Quantity: 6,000 a year, two per fixture. The pin is the axle of a cam handle inside a hollow aluminium bar, and it also pulls up the screw that clamps the bar.

Datum: the bar's middle, front to back. The bar is 46 mm wide with 6.5 mm walls. The pin's hole is 6.5 mm in the front wall and 9.5 mm in the rear wall. The pin goes in from behind, may not come out in front or stand proud, and must be free to rise 0.3 mm above the holes' centre.

The handle is glass-filled nylon, 30 mm wide, with an 8.2 mm bore that turns on the pin. A slot in it, 5.6 mm wide and 6 mm behind the datum, lets the M5 clamping screw reach the pin from below. That screw pulls 330 N. Its setting is held by a bought M4 × 10 nylon-tipped screw, put in from behind.

The pin is an axle and a nut at once. Its body is 7.9 mm thick, a running fit in the 8.2 mm handle, with room to float in the 9.5 mm rear hole. The front 6.5 mm is reduced to 5 mm for the front hole, and the shoulder behind it can't pass through. At 45 mm it ends 0.5 mm inside the bar's faces.

An M5 thread crosses it 6 mm behind the middle, where the handle's slot is, and leaves 1.45 mm of metal on each side. Once in, the clamping screw also keeps the pin from sliding out backwards. An M4 thread runs from the rear end to the cross thread, so the nylon tip presses on the clamping screw and holds its setting.

Glass fibres in the handle would wear a soft pin, so it is stainless 420, hardened to 33 HRC and still tough around the threads. It is cold headed, then drilled and tapped in a jig. Ends are chamfered 0.5 mm.

The part in CadQuery (millimetres):

```python
"""Pivot pin, drawn upright: z = 0 is the bar's middle, and z points to the front."""

import cadquery as cq

BREAK = 0.5  # chamfer on both ends of the pin
M4 = 4
M5 = 5
PIVOT_TIP = 5
PIVOT_D = 7.9
PIVOT_L = 45
PIVOT_TIP_L = 6.5
SCREW_Y = 6

pin = (
    cq.Workplane("XY", origin=(0, 0, -PIVOT_L / 2))
    .circle(PIVOT_D / 2)
    .extrude(PIVOT_L - PIVOT_TIP_L)
    .faces(">Z")
    .workplane()
    .circle(PIVOT_TIP / 2)
    .extrude(PIVOT_TIP_L)
    .faces("<Z or >Z")
    .edges()
    .chamfer(BREAK)
)
cross_hole = (
    cq.Workplane("XZ", origin=(0, 0, -SCREW_Y))
    .circle(M5 / 2)
    .extrude(PIVOT_D, both=True)
)
bore = cq.Workplane("XY", origin=(0, 0, -SCREW_Y)).circle(M4 / 2).extrude(-PIVOT_L)

result = pin.cut(cross_hole).cut(bore)
```
